A regulator's rubber diaphragm senses up to 12 bar from below and would stretch without a reinforcing layer, which is the part wanted here, 60,000 times a year. The rubber is moulded on to it hot, to a web 1.2 mm thick in all, with a 15.6 mm hole and a 48 mm rim; from the web's underside as zero, a half-round fold centred on a 36 mm circle rises to 2.2 mm, and a sealing bead 2 mm high fills the outermost 1.3 mm. Metal and plastic plates clamp the middle out to 26 mm across and travel 2.5 mm down and 1.5 mm up, so the fold has to keep flexing at -10 to 60 °C, with vented, sometimes damp air above.

What is needed is strength in tension with almost no stiffness in bending. Woven polyester gives that at 0.3 mm. It is cut flat on a steel-rule die, and the hot rubber mould draws it into the fold and sets it there.

It lies on the upper, vented side of the web, so the pressure presses the rubber against the cloth. In the fold, 12 bar on a 2.2 mm radius pulls with 1.2 × 2.2 = 2.6 N per mm, or about 9 MPa averaged over the ply's thickness.

The 17.5 mm hole leaves 0.95 mm of solid rubber around the diaphragm's own hole, yet the plates still grip the cloth further out, to 26 mm. Outside, the ply ends at 46.2 mm. That takes it 0.4 mm into the bead, which anchors it, and leaves 0.9 mm of rubber beyond its cut edge. These are sizes after moulding. Over the fold the cloth runs 4.2 mm along an arc that spans 3.5 mm, which takes up 0.7 mm of radius. So the flat blank is cut about 47.6 mm across, and its hole is held at 17.5 mm while the mould closes; cut at 46.2 mm, it would end 0.3 mm short of the bead.

CAD program (build123d, mm):

```python
"""Diaphragm ply, drawn as moulded. Woven polyester on the vented side carries the pressure."""

from build123d import *

WEB_T = 1.2
PLY_T = 0.3
BEAD_W = 1.3
DIAPHRAGM_D = 48
PLY_HOLE = 17.5
WORKING_D = 36
FOLD_R = 1


def section(*corners, plane=Plane.XZ):
    """A closed outline from corners (radius, height); a third number rounds that corner."""
    with BuildSketch() as outline:
        with BuildLine():
            Polyline(*[corner[:2] for corner in corners], close=True)
        make_face()
        for x, y, radius in (corner for corner in corners if len(corner) == 3):
            fillet(outline.vertices().sort_by_distance((x, y, 0))[0], radius)
    return plane * outline.sketch


def web_section(low, high, hole, rim):
    """A layer of the diaphragm between two heights and two radii."""
    under = -FOLD_R - 2 * WEB_T
    with BuildSketch() as web:
        for height, mode in ((high, Mode.ADD), (low, Mode.SUBTRACT)):
            add(section((hole, under), (rim, under), (rim, height), (hole, height), plane=Plane.XY), mode=mode)
            with Locations((WORKING_D / 2, 0)):
                Circle(FOLD_R + height, mode=mode)
    return Plane.XZ * web.sketch


with BuildPart() as ply:
    revolve(web_section(WEB_T - PLY_T, WEB_T, PLY_HOLE / 2, DIAPHRAGM_D / 2 - BEAD_W + 0.4))

result = ply.part
```
